- Handle by which a welder guides a robot arm; it also carries the torch below it. 150 a year.
- It sits between two end pieces whose shoulders are 122 mm apart. Each has a spigot 57.7 mm across and 6 mm long, with a 3 mm radial pin 3 mm from the shoulder.
- Four M6 bolts on a 50 mm circle run through the inside and pull the end pieces together with 6 kN each.
- Below the top shoulder, angles round the axis from the torch's side, pins at 270°:
  - keypad case at 35°, held by two 2.9 mm tapping screws 27 and 101 mm down;
  - its 4 mm lead enters the handle at 150°, 12 mm down, through a grommet for an 8 mm hole, and leaves at 10°, 40 mm down;
  - two more 2.9 mm tapping screws at 108°, 24 and 72 mm down.
- A gloved hand must close round most of it.

The bolts reach out to 56 mm across, and the spigots want a bore of 58 mm. That leaves 1 mm beside each bolt. With a 2 mm wall the outside is 62 mm, about as thick as a hand can hold.

Drawn 6061 tube is close to this already. It is turned to 122 mm with square ends, since the bolts press the end pieces onto them. The clamp force is 4 × 6 = 24 kN. Through the section with an 8 mm hole, 361 mm², that is 66 MPa.

A slot in each end, 3.02 mm wide and open to the edge, slides over the pin. It stops the handle from turning and is deep enough that the shoulder seats before the pin does.

Two 8 mm holes pass the lead, and four 2.2 mm pilot holes take the tapping screws. Black anodising stands up to gloves and spatter.

The part in CadQuery (millimetres):

```python
"""Grip. z points up, with the top shoulder at z = -48; x points toward the torch, and angles run anticlockwise seen from above."""

import math
import cadquery as cq

SHEET_PILOT = 2.2
PIN_FREE = 0.02
FLANGE_H = 40
SOCKET_TURN = 150
GRIP_D, GRIP_WALL, GRIP_TOP_H, GRIP_L, GRIP_SPIGOT = 62, 2, 8, 122, 6
GRIP_PIN, GRIP_PIN_TURN, GRIP_SLOT = (3, 8), 270, GRIP_SPIGOT / 2 + 0.3  # a pin in each spigot clocks the tube
GRIP_SCREW_TURN, GRIP_SCREW_Z = 108, (-72, -120)
GRIP_Z = -FLANGE_H - GRIP_TOP_H - GRIP_L
KEY_TURN = 35
KEY_Z = -112
KEY_SCREW_Z = 37
LEAD_Z, LEAD_HOLE = -60, 8


def radial(angle, r, z):
    """A place on a round face, its z pointing outward and its x up."""
    c, s = math.cos(math.radians(angle)), math.sin(math.radians(angle))
    return cq.Workplane(cq.Plane(origin=(r * c, r * s, z), xDir=(0, 0, 1), normal=(c, s, 0)))


grip_screws = (
    radial(GRIP_SCREW_TURN, GRIP_D / 2, 0)
    .pushPoints([(z, 0) for z in GRIP_SCREW_Z])
    .circle(SHEET_PILOT / 2)
    .extrude(-4)
)
key_case_screws = (
    radial(KEY_TURN, GRIP_D / 2, KEY_Z)
    .pushPoints([(side * KEY_SCREW_Z, 0) for side in (-1, 1)])
    .circle(SHEET_PILOT / 2)
    .extrude(-4)
)
pin_slots = (
    radial(GRIP_PIN_TURN, GRIP_D / 2, 0)
    .pushPoints([(z, 0) for z in (GRIP_Z, GRIP_Z + GRIP_L)])
    .slot2D(2 * GRIP_SLOT + GRIP_PIN[0] + PIN_FREE, GRIP_PIN[0] + PIN_FREE)
    .extrude(-2 * GRIP_WALL)
)
lead_hole = radial(SOCKET_TURN, GRIP_D / 2, LEAD_Z).circle(LEAD_HOLE / 2).extrude(-4)
key_wire_hole = radial(KEY_TURN - 25, GRIP_D / 2, KEY_Z + 24).circle(LEAD_HOLE / 2).extrude(-4)

result = (
    cq.Workplane("XY", origin=(0, 0, GRIP_Z))
    .circle(GRIP_D / 2)
    .circle(GRIP_D / 2 - GRIP_WALL)
    .extrude(GRIP_L)
    .cut(key_case_screws)
    .cut(grip_screws)
    .cut(pin_slots)
    .cut(lead_hole)
    .cut(key_wire_hole)
)
```
